- Cross shaft that turns a valve crank inside a tanker coupler. Datum: the crank's middle; minus is toward the handle.
- Bushes, 20 mm bore, 15 mm long, centred at -36.5 and +40.5. A gland ends at -28.5 and the far bush starts at +33; both take end thrust.
- It goes in from the handle's side through a 29.96 mm bore.
- Crank: 15 mm wide, must not turn on the shaft, fixed by a 6 mm pin.
- Links, 15 mm thick, centred at ±15.1. With the valve shut they pass the shaft 5 mm from its axis and stop against it.
- The pin that joins links and crank has a split pin at +24 to +28, which swings past 13 mm from the shaft's axis.
- Handle hub: -84.5 to -120.5, held by an 8 mm shoulder screw at -111.5; 34 Nm.
- Load at the crank, square to the shaft: 20 kN without yielding, 29 kN without breaking.
- O-rings run on it from -75 to -60, in solvents.
- 1,500 a year.

Bending decides this shaft. The far bush carries 9.5 kN, 34.4 mm from the inner end of its link slot: about 325 Nm, slightly more than at the other slot. So the middle is as thick as the entry bore allows, 29.74 mm, and steps down to 19.96 mm in the bushes and 15.94 mm under the handle.

Two slots, 18 mm wide, let the links lie 5 mm from the axis. They are cut in the side, where they cost least against this load. The stress there is about 170 MPa, against 205 MPa yield for 316. In a pressure kick it passes yield at the slots but stays far below breaking; that wants a proof test.

A flat 14 mm from the axis carries the crank's torque. It runs to the far end of the thick middle, so that the crank can slide on.

It is turned from 316 bar with all journals in one chucking, so the O-rings run true. The flat, the slots and the two cross holes follow.

The model, in CadQuery:

```python
"""Shaft."""

import math
import cadquery as cq

PIN_D = 6
MIDDLE_D = 29.8
SHAFT_D = 20
END_D = 16
FIT = 0.06
BEARING_D, BEARING_L, SLEEVE_Y, END_PLAY = 23, 15, 33, 0.4  # wrapped bushes 20 x 23 x 15, one in the gland, one at the far end
GLAND_Y = -28.5
NOSE_Y, HUB_Y, FLAT_AT = -84.5, -120.5, 14
SLOT_AT, SLOT_W, SLOT_CORNER = 5, 18, 1  # each link lies in a slot in the shaft's side, close to its line of pull
BLIND_END = SLEEVE_Y + BEARING_L
SHAFT_END = BLIND_END - 0.8
THROW = 26.5
LINK_L = 82
OVER = 6
CRANK_W = 15
LINK_T = 15
CRANK_PIN_ANGLE = 64
CRANK_X = -THROW * math.sin(math.radians(OVER))
LINK_LEAN = math.degrees(math.asin(-CRANK_X / LINK_L))
LINK_Y = CRANK_W / 2 + 0.1
SCREW_Y = -111.5
SCREW_D = 8


def polar(angle, r=1):
    return r * math.cos(math.radians(angle)), r * math.sin(math.radians(angle))


KEY_TURN = 90 + LINK_LEAN  # how far the fitted shaft's flat dips below level, with the coupler upright and the valve shut; the screw then stands upright
MIDDLE_R, JOURNAL_R, END_R = (MIDDLE_D - FIT) / 2, (SHAFT_D - 0.04) / 2, (END_D - FIT) / 2
SLOT_Y, SCREW_HOLE = LINK_Y + LINK_T / 2, SCREW_D + 0.1
MIDDLE_FROM, MIDDLE_TO, THRUST_R, THRUST_Y = GLAND_Y, LINK_Y + LINK_T + 1, BEARING_D / 2 - 0.25, SLEEVE_Y - END_PLAY  # its shoulders run against gland and far bush
SHAFT = [(END_R - 0.7, HUB_Y + 0.7), (END_R, HUB_Y + 1.4), (END_R, NOSE_Y + 0.5), (JOURNAL_R - 1, NOSE_Y + 0.5), (JOURNAL_R, NOSE_Y + 3.5), (JOURNAL_R, MIDDLE_FROM),
         (MIDDLE_R, MIDDLE_FROM), (MIDDLE_R, MIDDLE_TO), (THRUST_R, MIDDLE_TO), (THRUST_R, THRUST_Y),  # slim where the split pin swings past
         (JOURNAL_R, THRUST_Y), (JOURNAL_R, SHAFT_END - 1), (JOURNAL_R - 0.5, SHAFT_END)]
FLAT_FROM = -SLOT_Y - SLOT_W / 2
PIN_WAY, SCREW_WAY = polar(-CRANK_PIN_ANGLE), polar(-90 - KEY_TURN)

# along z, its flat toward +x, its slots toward -y
shaft = (
    cq.Workplane("XZ")
    .polyline([(0, SHAFT[0][1]), *SHAFT, (0, SHAFT[-1][1])])
    .close()
    .revolve(360, (0, 0, 0), (0, 1, 0))
    .edges("%CIRCLE")
    .filter(lambda e: abs(e.Center().z - MIDDLE_TO) < 0.01 and abs(e.radius() - THRUST_R) < 0.01)
    .fillet(1.5)
)

flat = (
    cq.Workplane("XY")
    .box(5, MIDDLE_D, SHAFT_END - FLAT_FROM, centered=(False, True, False))
    .translate((FLAT_AT, 0, FLAT_FROM))
)
shaft = shaft.cut(flat)

slot = cq.Workplane("XY").box(2 * MIDDLE_D, MIDDLE_D, SLOT_W).edges("|X").fillet(SLOT_CORNER)
for z in (-SLOT_Y, SLOT_Y):
    shaft = shaft.cut(slot.translate((0, -SLOT_AT - MIDDLE_D / 2, z)))

for d, y, way in ((PIN_D, 0, PIN_WAY), (SCREW_HOLE, SCREW_Y, SCREW_WAY)):
    hole = (
        cq.Workplane(cq.Plane(origin=(0, 0, y), xDir=(0, 0, 1), normal=(*way, 0)))
        .workplane(offset=-MIDDLE_D)
        .circle(d / 2)
        .extrude(2 * MIDDLE_D)
    )
    shaft = shaft.cut(hole)

result = shaft
```
